- Upper half of the cover round a propeller motor at the end of an arm.
- Datum: motor axis Z, with z = 0 on the arm's axis, where the cover's halves meet. The lower half is 98 mm across there.
- Arm: 25 mm tube entering from -X.
- Mounting plate: top face at z = -5, with 6 mm holes at radius 35, at 0, 115 and 245 degrees. 2.9 mm tapping screws come up through them, to z = 3.
- Motor: 52 mm across up to z = 19.5, then a turning 20 mm boss. Its warm air must get out at the top.
- Arm clamp: corners at radius 44.7 up to z = 12, four screw heads out to radius 43.5 up to z = 15, and a fifth at x = -34 up to z = 19.5.
- Propeller: screw heads sweep round at z = 26.8, between radius 28 and 36.
- Rotor wash, sun and handling, but no structural load. 360 a year, with no mould tools.

A thin cup with three long posts inside is simple to sinter from PA12 powder, and needs no mould. The wall is 1.2 mm, since it carries only air and handling.

Height is tight. The cup is 25 mm high with a slightly domed roof, which leaves about 4 mm over the motor and more than 2 mm under the propeller's screw heads. The side leans in by 8 degrees and still clears the clamp's corners by over 1 mm.

A 34 mm opening round the 20 mm boss gives the air a ring of about 590 mm². The posts are 6.8 mm thick and stand on the mounting plate. A 5.7 mm spigot on each drops into its hole and centres the cover, and a 2.3 mm pilot hole takes the tapping screw. A half-round notch, cut to 25.6 mm, fits over the arm with 0.3 mm of play all round.

The model, in CadQuery:

```python
"""Pod top."""

from math import asin, cos, radians, sin, tan
import cadquery as cq

WING_Z = 5
POD_D = 98
POD_WALL = 1.2
POD_TOP = 25
POD_EDGE = 7
POD_CROWN = 1.5
POD_TOP_TAPER = 8
POD_MOUTH = 34
POD_NOTCH = 25.6
POST_R = 35
POST_ANGLES = (0, 115, 245)
POST_D = 6.8
POST_PILOT = 2.3
SPIGOT_D = 5.7
SPIGOT_H = 1.2


def polar(r, angles):
    return [(r * cos(radians(a)), r * sin(radians(a))) for a in angles]


POSTS = polar(POST_R, POST_ANGLES)


def pod_body(height, taper, crown, wall=0):
    """A solid cup on the seam, z = 0, less a wall; height is negative for the lower one."""
    up, rim, high = (1 if height > 0 else -1), POD_D / 2 - wall, abs(height) - wall
    edge = (rim - (high - crown) * tan(radians(taper)), up * (high - crown))
    profile = cq.Workplane("XZ").moveTo(0, 0).lineTo(rim, 0).lineTo(*edge)
    if crown:
        # the crown is level at the axis
        r = (edge[0] ** 2 + crown**2) / (2 * crown)
        half = asin(edge[0] / r) / 2
        middle = (r * sin(half), up * (high - r * (1 - cos(half))))
        profile = profile.threePointArc(middle, (0, up * high))
    else:
        profile = profile.lineTo(0, up * high)
    return (
        profile.close()
        .revolve(360, (0, 0), (0, 1))
        .edges(cq.selectors.NearestToPointSelector((0, 0, edge[1])))
        .fillet(POD_EDGE - wall)
    )


reach = POD_TOP + WING_Z - POD_CROWN

posts = cq.Workplane("XY", origin=(0, 0, -WING_Z)).pushPoints(POSTS).circle(POST_D / 2).extrude(reach)
spigots = cq.Workplane("XY", origin=(0, 0, -WING_Z)).pushPoints(POSTS).circle(SPIGOT_D / 2).extrude(-SPIGOT_H)
pilots = (
    cq.Workplane("XY", origin=(0, 0, -WING_Z - SPIGOT_H))
    .pushPoints(POSTS)
    .circle(POST_PILOT / 2)
    .extrude(reach / 2)
)
mouth = cq.Workplane("XY").circle(POD_MOUTH / 2).extrude(2 * POD_TOP)
notch = cq.Workplane("YZ", origin=(-POD_D / 2, 0, 0)).circle(POD_NOTCH / 2).extrude(8, both=True)

result = (
    pod_body(POD_TOP, POD_TOP_TAPER, POD_CROWN)
    .cut(pod_body(POD_TOP, POD_TOP_TAPER, POD_CROWN, POD_WALL))
    .union(posts)
    .union(spigots)
    .cut(pilots)
    .cut(mouth)
    .cut(notch)
)
```
